This is the upper, driven end of a film-stretching roller. The roller's tube is 70 mm outside and bored to 65 mm for 26 mm from its end. Taking the tube's end as datum, a 6004 bearing (20 mm bore, 12 mm wide) starts 46 mm above it, and a gear with a 20 mm keyed bore lies between 70 and 90 mm, secured from above. A spacer fills the space between them. A coil spring 25 mm across sweeps past the tube's edge, its centre line 14.5 mm above the datum and at least 41 mm from the roller's axis. If the film jams, the gear passes up to 80 N m into the roller, the feed motor's peak. The joint to the tube is permanent. Four rollers a machine call for 100 a year.

Every interface is round and on one axis, so I turn the part from 42CrMo4 bar, quenched and tempered, with the bearing seat and the plug true to each other.

A plug 25 mm long and 65.07 mm across is pressed into the tube. The 0.07 mm interference gives about 16 MPa, good for some 300 N m at a friction of 0.12, so no weld distorts the roller. A 70 mm rim sets the depth. It is only 1.5 mm high, which leaves about 2 mm to the spring.

A 25 mm neck leads to a shoulder for the bearing. The bearing's seat is 20.01 mm for a tight inner ring; above it the shaft drops to 19.98 mm, so the gear slides on.

The 6 mm keyway is 16 mm long and 3.5 mm deep. At 80 N m its side bears about 330 MPa, which is some 95 MPa over the yield of S235, so in that steel a jam could crush it and loosen the gear. The quenched and tempered 42CrMo4 yields at about 650 MPa in this size, nearly twice the load. An M6 thread in the end holds the gear down. The part is zinc-plated, and baked at about 200 °C straight afterwards: this steel's tensile strength can reach 1100 MPa, where hydrogen from the plating bath could make it brittle.

The model, in OpenSCAD:

```openscad
// Top journal, of 42CrMo4, quenched and tempered: a jam would crush the keyway in S235.

$fn = 192;
eps = 0.5;

DECK_T = 10;
DECK_Z = 1228;
GEAR_W = 20;
GEAR_Z = 1254;
ROLLER_TUBE = [70, 3];
ROLLER_Z = [680, 1184];
JOURNAL_D = 20;
JOURNAL_NECK = 25;
JOURNAL_PLUG = 25;
TUBE_SEAT = 65;
TUBE_PRESS = 0.07;
TOP_RIM = 1.5;
JOURNAL_FITS = [0.01, -0.02];
SMALL_KEY = [6, 6, 16];
SMALL_KEY_DEPTH = 3.5;
BEARING = [20, 42, 12];
CUP_PILOT = [84, 8];

// A round-ended keyway on the +x side of a shaft along z.
module key_seat(d, width, depth, length, z) {
    translate([d / 2 - depth, 0, z])
        rotate([90, 0, 90])
            linear_extrude(depth + eps)
                hull()
                    for (y = [-1, 1] * (length - width) / 2)
                        translate([0, y]) circle(d = width);
}

// A roller's end: plug, rim, neck and bearing seat; the tube ends on z = 0.
module journal(rim_h, neck, end) {
    plug = (TUBE_SEAT + TUBE_PRESS) / 2;
    rim = ROLLER_TUBE[0] / 2;
    seat = (JOURNAL_D + JOURNAL_FITS[0]) / 2;
    slim = (JOURNAL_D + JOURNAL_FITS[1]) / 2;

    rotate_extrude()
        polygon([
            [0, -JOURNAL_PLUG],
            [plug - 1, -JOURNAL_PLUG],
            [plug, 1 - JOURNAL_PLUG],
            [plug, 0],
            [rim, 0],
            [rim, rim_h],
            [JOURNAL_NECK / 2, rim_h],
            [JOURNAL_NECK / 2, neck],
            [seat, neck],
            [seat, neck + BEARING[2]],
            [slim, neck + BEARING[2] + 0.5],
            [slim, end - 0.8],
            [slim - 0.8, end],
            [0, end]
        ]);
}

TOP_BEARING_Z = DECK_Z + DECK_T - CUP_PILOT[1];
TOP_JOURNAL_END = GEAR_Z + GEAR_W - 0.5 - ROLLER_Z[1];
JOURNAL_KEY_Z = GEAR_Z + GEAR_W / 2 - 1 - ROLLER_Z[1];

difference() {
    journal(TOP_RIM, TOP_BEARING_Z - ROLLER_Z[1], TOP_JOURNAL_END);
    key_seat(JOURNAL_D, SMALL_KEY[0], SMALL_KEY_DEPTH, SMALL_KEY[2], JOURNAL_KEY_Z);
    translate([0, 0, TOP_JOURNAL_END]) cylinder(d = 6, h = 40, center = true);
}
```
